A period-style pull-toy runs on four of these, 800 a year, and they should look like small spoked cart wheels. The axle's centre is 15 mm above the floor. Its end is a 2 mm tenon standing out from a 2.5 mm shoulder, and it can be riveted over whatever is fitted there.

Wheel and axle turn together, because the rear pair drives a mechanism through the axle with up to 3.4 mN m per wheel. The heaviest load is 33 N straight down on one wheel, from a hand leaning on the toy. There are 5 mm free between the shoulder and the toy's side. Floors are dry and indoors, and people will handle the rims.

With the axle 15 mm up, the wheel is 30 mm across. A flat blank of 1.52 mm steel DC01 is enough, and laser cutting makes the spokes without a press tool, which 800 pieces would hardly repay.

Six spokes 3 mm wide join a 2.4 mm rim to a 9.6 mm hub. Even if one spoke takes the whole 33 N, it sees 33 / (3 × 1.52) = 7 MPa, so the widths follow the look. The window corners are rounded to 0.5 mm.

The bore matters most. It is finished to 1.97 mm after the laser, because a cut edge is too rough for a press fit. The 0.03 mm of interference on the 2 mm tenon, with the riveted end, makes the wheel turn with the axle. The flat face seats on the shoulder and keeps the wheel square.

Tumbling takes the sharp edges off before blackening.

CAD program (FreeCAD, mm):

```python
"""Wheel."""

import FreeCAD as App
import Part
from FreeCAD import Vector

WHEEL_D, WHEEL_T, WHEEL_RIM, WHEEL_HUB_D = 30, 1.52, 2.4, 9.6
SPOKES, SPOKE_W, WINDOW_R = 6, 3, 0.5
WHEEL_BORE = 1.97  # pressed on the axle's tenon

spoke = Part.makeBox(WHEEL_D / 2, SPOKE_W, WHEEL_T, Vector(0, -SPOKE_W / 2, 0))
spokes = [
    spoke.rotated(Vector(0, 0, 0), Vector(0, 0, 1), i * 360 / SPOKES)
    for i in range(SPOKES)
]
hub = Part.makeCylinder(WHEEL_HUB_D / 2, WHEEL_T)
ring = Part.makeCylinder(WHEEL_D / 2 - WHEEL_RIM, WHEEL_T).cut(hub)

windows = []
for window in ring.cut(spokes).Solids:
    # the upright edges are the ones centred at mid-thickness
    corners = [e for e in window.Edges if abs(e.CenterOfMass.z - WHEEL_T / 2) < 1e-4]
    windows.append(window.makeFillet(WINDOW_R, corners))

bore = Part.makeCylinder(WHEEL_BORE / 2, WHEEL_T)
wheel = Part.makeCylinder(WHEEL_D / 2, WHEEL_T).cut(windows + [bore])

result = wheel
Part.show(result)
```
